At a conveyor's end, good parts fall off the belt and must land in a carton. This piece closes the bottom of the outlet hood.

Datum: axis of the end roller; x back along the conveyor, z up, y from the middle.

- The belt's underside runs at z -26.8, with 3 mm ribs. Toward its edges it rises 0.5 mm.
- The conveyor's rails have inner faces at y ±324.
- Hood: front wall's inner face at x -208; side walls at y ±355, ending at z -55. The front wall narrows from there to y ±265 at z -145. This piece joins those edges.
- The carton, 600 mm across and 400 mm long, has its rim at z -190.
- Parts are 6 to 30 mm and must slide off every surface.
- EN 619: no wedge toward the moving belt, and a gap of no more than 5 mm.
- 30 a year.

Sliding parts and a weld to the hood both suit 1.5 mm 304 stainless, laser cut and folded from one blank.

An apron rises at 45° from the outlet's rear edge, at x -55 and z -145, to just behind the roller's axis. A cheek on each side slopes at 45° from y ±355 in to ±265, along the front wall's tapered edge. The outlet left between them is 153 × 530 mm, well inside the carton, and about 45 mm above its rim.

If the apron ran on at 45° up to the belt, the two would form a wedge that draws fingers in. So it bends upright at z -83 and ends as a baffle square to the belt. The baffle stands where the lower run is flat, 4.5 mm under it in the middle and 5 mm at the edges, which still lets the 3 mm ribs pass. It is 644 mm wide, 2 mm short of each rail.

At the edges that leaves nothing of the 5 mm for errors in folding and welding. The hood's M8 screws sit in 10 mm holes, so it can be lifted by up to 1 mm. Before they are tightened, the gap is set to 4 mm in the middle: that makes 4.5 mm at the edges, and the ribs still clear the baffle by 1 mm.

The model, in FreeCAD:

```python
"""Hood funnel. An apron with a cheek on each side, all at 45 degrees. It ends in a baffle square to the belt, so that no wedge draws a hand in (EN 619).
Drawn in the machine's coordinates: the end roller's axis, the brief's datum, is at OUT_IDLER."""

import math
import FreeCAD as App
import Part
from FreeCAD import Vector

HALF = 435
POST = 80
Y_POST = HALF - POST
GAP = 2
INOX = 1.5
OUT_IDLER = (-440, 0, 390)
RAIL_W = 30
SIDE_PLAY = 1  # from the cabinet's posts to the conveyor's rails, on each side
RAIL_OUT = Y_POST - SIDE_PLAY
RAIL_IN = RAIL_OUT - RAIL_W
ROLLER_D = 50
CROWN = 0.5
BELT_T = 1.8
HOOD_X = -650
HOOD_WAIST = 335
HOOD_BOTTOM = 245
SPOUT_X = -495
APRON_H, BAFFLE_GAP = 62, 5 - CROWN  # where the apron turns upright, and its gap to the belt's middle
X, Y, Z = Vector(1, 0, 0), Vector(0, 1, 0), Vector(0, 0, 1)


def plane_at(origin, x_dir, z_dir):
    """A placement with its x along x_dir and its z along z_dir."""
    return App.Placement(origin, App.Rotation(x_dir, z_dir.cross(x_dir), z_dir, "ZXY"))


def oblong(x0, x1, y0, y1):
    return [(x0, y0), (x1, y0), (x1, y1), (x0, y1)]


def wall(plane, points, t):
    """An outline on a plane, extruded by t."""
    corners = [Vector(x, y, 0) for x, y in points]
    face = Part.Face(Part.makePolygon(corners + corners[:1]))
    return face.extrude(Z * t).transformed(plane.toMatrix())


def fold(plane, a, b, angle, t, r=0):
    """A bend on the edge a-b of the sheet that lies on plane, right of a-b; positive toward the plane's z.
    Gives the bend and the plane of the next wall: origin amid the edge, x along it, y outward."""
    r = r or t
    a, b = plane.multVec(Vector(a[0], a[1], 0)), plane.multVec(Vector(b[0], b[1], 0))
    edge = plane_at((a + b) * 0.5, b - a, plane.Rotation.multVec(Z))
    lift = r + t if angle > 0 else -r
    half = (b - a).Length / 2
    corners = [Vector(x, 0, z) for x, z in oblong(-half, half, 0, t)]
    section = Part.Face(Part.makePolygon(corners + corners[:1]))
    bend = section.revolve(Z * lift, X * math.copysign(1, angle), abs(angle))
    turn = App.Placement(Vector(0, 0, 0), App.Rotation(X, angle), Z * lift)
    return bend.transformed(edge.toMatrix()), edge * turn


SPOUT_Y = Y_POST - (HOOD_WAIST - HOOD_BOTTOM)

apron = plane_at(Vector(SPOUT_X, 0, HOOD_BOTTOM), Y, X - Z)
valley, wide = APRON_H * math.sqrt(2), RAIL_IN - GAP
back = INOX / math.sqrt(2)  # the bends begin so far inside the valleys
side = [(SPOUT_Y - back, 0), (SPOUT_Y + APRON_H - back, valley)]

funnel = wall(apron, side + [(-x, y) for x, y in side[::-1]], INOX)
bend, baffle = fold(apron, (-wide, valley), (wide, valley), -45, INOX)
baffle_h = OUT_IDLER[2] - ROLLER_D / 2 - BELT_T - BAFFLE_GAP - baffle.Base.z
parts = [bend, wall(baffle, oblong(-wide, wide, 0, baffle_h), INOX)]
for way in (-1, 1):
    bend, cheek = fold(apron, *[(way * x, y) for x, y in side][::-way], -60, INOX)
    half = way * math.dist(*side) / 2
    to_cheek = cheek.inverse()
    front = [tuple(to_cheek.multVec(Vector(HOOD_X + INOX, way * y, z)))[:2] for y, z in ((SPOUT_Y, HOOD_BOTTOM), (Y_POST, HOOD_WAIST))]
    waist = tuple(to_cheek.multVec(Vector(SPOUT_X + APRON_H, way * Y_POST, HOOD_WAIST)))[:2]
    parts += [bend, wall(cheek, [(-half, 0), (half, 0), *front, waist], INOX)]

result = funnel.multiFuse(parts).removeSplitter()
Part.show(result)
```
